Five equal cross rails tie the front of a portable winch's frame to its rear. The upper two carry the cable drum; three lower ones stiffen the frame, and two of those hold the drive.

- Posts and long rails, all 30 mm square, leave 350 mm between their facing sides. The rail finishes flush with them.
- Upper rails: a bearing foot, 100 x 20 mm, sits on top at mid-length, with two M8 screws 80 mm apart. Worst load is 1.5 kN downward, with up to 1.4 kN along the rail, 28 mm above its top.
- Lower rails: a plate hangs below on M6 screws and must slide 30 mm along the rail before it is clamped.
- Guards and boxes are screwed to the top, inner and lower faces at various places.
- The frame works outdoors.

The winch is built 200 times a year, so 1000 rails are needed.

Every neighbour is screwed on at a different place, and one has to slide. A slotted profile answers all of that without a drilled hole: nuts run along the 8 mm slots on four sides. The rail is 30 mm profile in 6063-T6, sawn square to 350 mm and anodised. All five are then the same piece.

The drum's bearing decides whether 30 mm is enough. Its two screws load the rail 135 mm from each end. Taken as simply supported, the moment is 750 N x 0.135 m = 101 N m, and the pull along the rail adds about 23 N m. The section's modulus is about 1980 mm³, so the stress is 63 MPa, well below this alloy's yield. The sag is about 0.6 mm, less in practice because brackets hold the ends.

The ends stay plain. They butt against the posts and long rails, and the brackets in the corners take the load.

CAD program (FreeCAD, mm):

```python
"""End rail."""

import FreeCAD as App
import Part
from FreeCAD import Vector

PROFILE = 30
PROFILE_CORNER = 2
SLOT_MOUTH = 8.2
SLOT_LIP = 2.1
SLOT_WIDE = 16.5
SLOT_SIDE = 4.7  # depth at which the slot starts to narrow
SLOT_DEEP = 9
CORE_BORE = 6.8  # tap size of M8
CORNER_BORE = 4.2
CORNER_BORE_AT = 11.6
FRAME_D = 410
END_RAIL = FRAME_D - 2 * PROFILE


def profile_bar(length):
    face, floor = PROFILE / 2, SLOT_WIDE / 2 - (SLOT_DEEP - SLOT_SIDE)
    half = [(face, SLOT_MOUTH / 2), (face - SLOT_LIP, SLOT_MOUTH / 2), (face - SLOT_LIP, SLOT_WIDE / 2), (face - SLOT_SIDE, SLOT_WIDE / 2), (face - SLOT_DEEP, floor)]
    bar = Part.makeBox(PROFILE, PROFILE, length, Vector(-face, -face, 0))
    bar = bar.makeFillet(PROFILE_CORNER, [e for e in bar.Edges if e.BoundBox.ZLength > length / 2])

    points = [Vector(u, v, 0) for u, v in half + [(u, -v) for u, v in reversed(half)]]
    slot = Part.Face(Part.makePolygon(points + points[:1])).extrude(Vector(0, 0, length))
    cuts = [slot.rotated(Vector(0, 0, 0), Vector(0, 0, 1), 90 * i) for i in range(4)]
    cuts.append(Part.makeCylinder(CORE_BORE / 2, length))
    for x in (-CORNER_BORE_AT, CORNER_BORE_AT):
        for y in (-CORNER_BORE_AT, CORNER_BORE_AT):
            cuts.append(Part.makeCylinder(CORNER_BORE / 2, length, Vector(x, y, 0)))
    return bar.cut(cuts)


rail = profile_bar(END_RAIL)

result = rail
Part.show(result)
```
